Please design the fitting that holds the air-supply end of a finger bellows on a soft glove. It carries no air itself; the bellows is a closed tube with a rigid hose nipple already welded in its nozzle.

Datum is the bellows' axis, with x = 0 at the middle of the nozzle and +x toward the wrist. The nozzle is 10.4 mm across and runs from −4 to 3.8 mm. There the nipple's flange begins, 12 mm across. The first fold, 18 mm across, starts at −4 mm.

Below is a sewn foot with wings 13.8 mm across and 1.2 mm thick, undersides 9.8 mm below the axis, on a 12 mm wide sole. Each wing has a notch 2.2 mm long at x = 0. Soft cloth lies at 12 mm.

The fold pushes toward the wrist with up to 13.5 N. Suction pulls the flange toward the finger with 8.8 N. The part must go on from above, by hand, after the bellows is laid down. Four per glove, 80,000 a year.

Both forces run along the axis, so the fitting fills the space between fold and flange: it is 7.6 mm long, from −3.8 to 3.8 mm. The fold bears on its front, the flange on its back. Even the upper half of the flange's ring gives about 11 mm², so 8.8 N loads it with 0.8 N/mm².

The seat is 10.6 mm across. In the front part it narrows below the nozzle to a throat of about 9.8 mm. The nozzle snaps through and is then held from below.

Toes hook 0.8 mm under the foot's wings, and a 2 mm web in each leg drops into the notches, so the foot takes the thrust. Polypropylene lets the legs spread for both snaps.

From 18.8 mm across at the front, the top tapers to a nose of 6.3 mm radius, just larger than the flange. The wall there is down to 0.9 mm. The part is injection moulded, parted at the inner face of the throat.

The part in FreeCAD (millimetres):

```python
"""Inlet. A clip that holds the nozzle where the nipple fills it: the first fold pushes on its front, and the nipple's flange pulls on its back."""

import math

import FreeCAD as App
import Part
from FreeCAD import Vector

NECK_R = 6
BELLOWS_WALL = 0.6
GLUE_GAP = 0.08
NIPPLE_D = 9
NOZZLE_R = NIPPLE_D / 2 + GLUE_GAP + BELLOWS_WALL
CLIP_R = 9.4
CLIP_W = 7.6
TOE_DEPTH = 12.4
CLIP_DRAFT = math.radians(1)
INLET_NOSE = 6.3
WING_W, WING_T, WING_DEPTH, KEY_W, SNAP_PLAY = 13.8, 1.2, 9.8, 2, 0.1  # a clip's toes hook 0.8 under the wings of its foot
TOE_LAND = 0.8


def polygon(x, points):
    """A closed outline at x, through points (y, z)."""
    corners = [Vector(x, y, z) for y, z in points]
    return Part.makePolygon(corners + corners[:1])


def round_top(x, radius, y, z, half, low):
    """An outline at x: an arc about the bellows' axis that ends at (+-y, z), and straight sides down to that half width and depth."""
    left, right = Vector(x, -y, z), Vector(x, y, z)
    low_right, low_left = Vector(x, half, -low), Vector(x, -half, -low)
    return Part.Wire([
        Part.Arc(left, Vector(x, 0, radius), right).toShape(),
        Part.LineSegment(right, low_right).toShape(),
        Part.LineSegment(low_right, low_left).toShape(),
        Part.LineSegment(low_left, left).toShape(),
    ])


def arch(x, radius, half=CLIP_R, low=TOE_DEPTH):
    """A section at x: a round top about the bellows' axis, and straight sides down to that half width and depth."""
    return round_top(x, radius, radius, 0, half, low)


def seat(x, radius, grow=0):
    return arch(x, radius + SNAP_PLAY + grow, radius + SNAP_PLAY + grow, WING_DEPTH + grow)


def collar_seat(x, radius, grow=0):
    """A keyhole, through whose throat a waist or nozzle of the bellows snaps."""
    slope = math.radians(80)
    r, low = radius + SNAP_PLAY + grow, WING_DEPTH + grow
    # distance from the axis to the throat's sloping sides
    reach = (radius + 1.1) * math.sin(slope) - WING_DEPTH * math.cos(slope) + grow
    angle = math.pi / 2 - slope - math.acos(reach / r)
    half = (reach + low * math.cos(slope)) / math.sin(slope)
    return round_top(x, r, r * math.cos(angle), r * math.sin(angle), half, low)


def clip_room(x, side, top_seat, reach):
    """The room in one half of a clip, from its parting at x toward that side: a seat, a way down between bevelled toes, and grooves for the foot's wings."""
    gap, groove, top = NECK_R + SNAP_PLAY, WING_W / 2 + SNAP_PLAY, WING_DEPTH - WING_T - SNAP_PLAY
    land, toe = WING_DEPTH + SNAP_PLAY + TOE_LAND, groove + 0.2
    bevel = math.atan2(toe - gap, TOE_DEPTH - land)

    def way(x, grow=0):
        rise = grow * math.tan(bevel / 2)
        leg = [
            (gap + grow, -top + grow),
            (gap + grow, -land + rise),
            (toe + grow, -TOE_DEPTH + rise),
            (toe + grow, -TOE_DEPTH - 1 - grow),
        ]
        return polygon(x, leg[::-1] + [(-y, z) for y, z in leg])

    def grooves(x, grow=0):
        y, low, high = groove + grow, -WING_DEPTH - SNAP_PLAY - grow, -top + grow
        return polygon(x, [(-y, low), (y, low), (y, high), (-y, high)])

    grow = reach * math.tan(CLIP_DRAFT)
    end = x + side * reach
    key = side * KEY_W / 2  # the web that stays between the grooves keys the clip to its foot
    hollow = Part.makeLoft([top_seat(x, NOZZLE_R), top_seat(end, NOZZLE_R, grow)], True, True)
    return hollow.multiFuse([
        Part.makeLoft([way(x), way(end, grow)], True, True),
        Part.makeLoft([grooves(key), grooves(key + side * reach, grow)], True, True),
    ])


def fitting_form(side, length, nose):
    """The outside of an end fitting, with its collar on that side. Its back tapers to a nose."""
    x, back = side * KEY_W / 2, side * (CLIP_W / 2 - length)
    depth = (CLIP_W - KEY_W) / 2
    shrink = depth * math.tan(CLIP_DRAFT)
    front = arch(x + side * depth, CLIP_R - shrink, CLIP_R - shrink, TOE_DEPTH - shrink)
    collar = Part.makeLoft([arch(x, CLIP_R), front], True, True)
    taper = Part.makeLoft([arch(x, CLIP_R), arch(back, nose, CLIP_R - 0.1, TOE_DEPTH - 0.1)], True, True)
    return collar.fuse(taper).removeSplitter()


length = CLIP_W
nose = INLET_NOSE

x = -KEY_W / 2
inlet = fitting_form(-1, length, nose)
inlet = inlet.cut(clip_room(x, -1, collar_seat, length))
inlet = inlet.cut(clip_room(x, 1, seat, length))

result = inlet.removeSplitter()
Part.show(result)
```
